- Holds the end of a cable conduit on a robot's scanner bracket, so that the cables inside carry no pull.
- Datum: the flat face of the bracket's 10 mm web, z = 0, and the upper of two M3 threads in it. The other thread is 8 mm below.
- Conduit fitting: M25 x 1.5 thread, 7 mm long, behind a hexagon of 34 mm. Its lock nut is 30 mm across flats and 4.5 mm thick.
- The cables leave the thread's end toward the web and turn off sideways. They need at least 10 mm of free height there.
- Above, screw heads begin 27.8 mm from the upper thread.
- Pull of the conduit: 10 N in any direction, 28 mm in front of the hexagon's seat, changing as the wrist turns.
- Indoors, among people: no sharp corners toward the hand.
- 3,000 a year.

The fitting has to stand off the web and face away from it, with room behind for the cables. A strip bent into a hook does this in one piece, so I laser cut it from 2 mm DC01, bend it twice and powder coat it. At 3,000 a year a stamping tool isn't needed.

The foot is 14 mm wide and takes both M3 screws. Bends of 82 and 90°, with 2 mm inside radius, bring the end back over the foot. There it widens to a round eye of 33 mm with a 25.3 mm hole. Sheet and nut take 6.5 of the thread's 7 mm.

The eye's outer face is 24.5 mm off the web, so 12 mm stay free between thread and screw heads. A pull of 10 N along the web bends the foot with 10 x (24.5 + 28) = 525 N mm. Across a screw hole the section is 10.6 x 2² / 6 = 7.1 mm³, which gives 74 MPa, about half of what this steel yields at.

The model, in build123d:

```python
"""Conduit anchor. A hook of strip on the bracket's web. Its eye holds the conduit's fitting, so that the cables carry no pull.

The web's face is z = 0 and x points up. x = 0 is where the first bend starts, 9 mm above the upper thread."""

from build123d import *

CLEARANCE = {3: 3.4, 4: 4.5, 5: 5.5, 6: 6.6, 8: 8.5}
FITTING_M = 25
ANCHOR_T = 2
ANCHOR_W = 14
ANCHOR_BEND_R = 2
ANCHOR_BENDS = (82, 90)
ANCHOR_LEG = 14
ANCHOR_REACH = 19
ANCHOR_FOOT, ANCHOR_SCREWS, ANCHOR_EYE_D, ANCHOR_HOLE = 22, (9, 17), 33, FITTING_M + 0.3
UP = (Align.CENTER, Align.CENTER, Align.MIN)
DOWN = (Align.CENTER, Align.CENTER, Align.MAX)
CUT = Mode.SUBTRACT


def plain_holes(places, d, depth):
    with Locations(*places):
        Cylinder(d / 2, depth, align=DOWN, mode=CUT)


def anchor_screws(z=0):
    return [Pos(-x, 0, z) for x in ANCHOR_SCREWS]


def past_bend(angle):
    """From the start of one of the anchor's bends to its end."""
    centre = Pos(0, 0, ANCHOR_BEND_R + ANCHOR_T)
    return centre * Rot(0, -angle, 0) * centre.inverse()


ANCHOR_KNEE = past_bend(ANCHOR_BENDS[0]) * Pos(ANCHOR_LEG, 0, 0)
ANCHOR_EYE = ANCHOR_KNEE * past_bend(ANCHOR_BENDS[1]) * Pos(ANCHOR_REACH, 0, 0)


def anchor_bend(angle):
    with BuildPart() as bend:
        with BuildSketch(Plane.YZ):
            Rectangle(ANCHOR_W, ANCHOR_T, align=(Align.CENTER, Align.MIN))
        revolve(axis=Axis((0, 0, ANCHOR_BEND_R + ANCHOR_T), (0, -1, 0)), revolution_arc=angle)
    return bend.part


with BuildPart() as anchor:
    for end, length in ((Location(), ANCHOR_FOOT), (ANCHOR_KNEE, ANCHOR_LEG), (ANCHOR_EYE, ANCHOR_REACH)):
        with Locations(end):
            Box(length, ANCHOR_W, ANCHOR_T, align=(Align.MAX, Align.CENTER, Align.MIN))
    for start, angle in zip((Location(), ANCHOR_KNEE), ANCHOR_BENDS):
        add(start * anchor_bend(angle))
    with Locations(ANCHOR_EYE):
        Cylinder(ANCHOR_EYE_D / 2, ANCHOR_T, align=UP)
        Cylinder(ANCHOR_HOLE / 2, ANCHOR_T, align=UP, mode=CUT)
    plain_holes(anchor_screws(ANCHOR_T), CLEARANCE[3], ANCHOR_T)

result = anchor.part
```
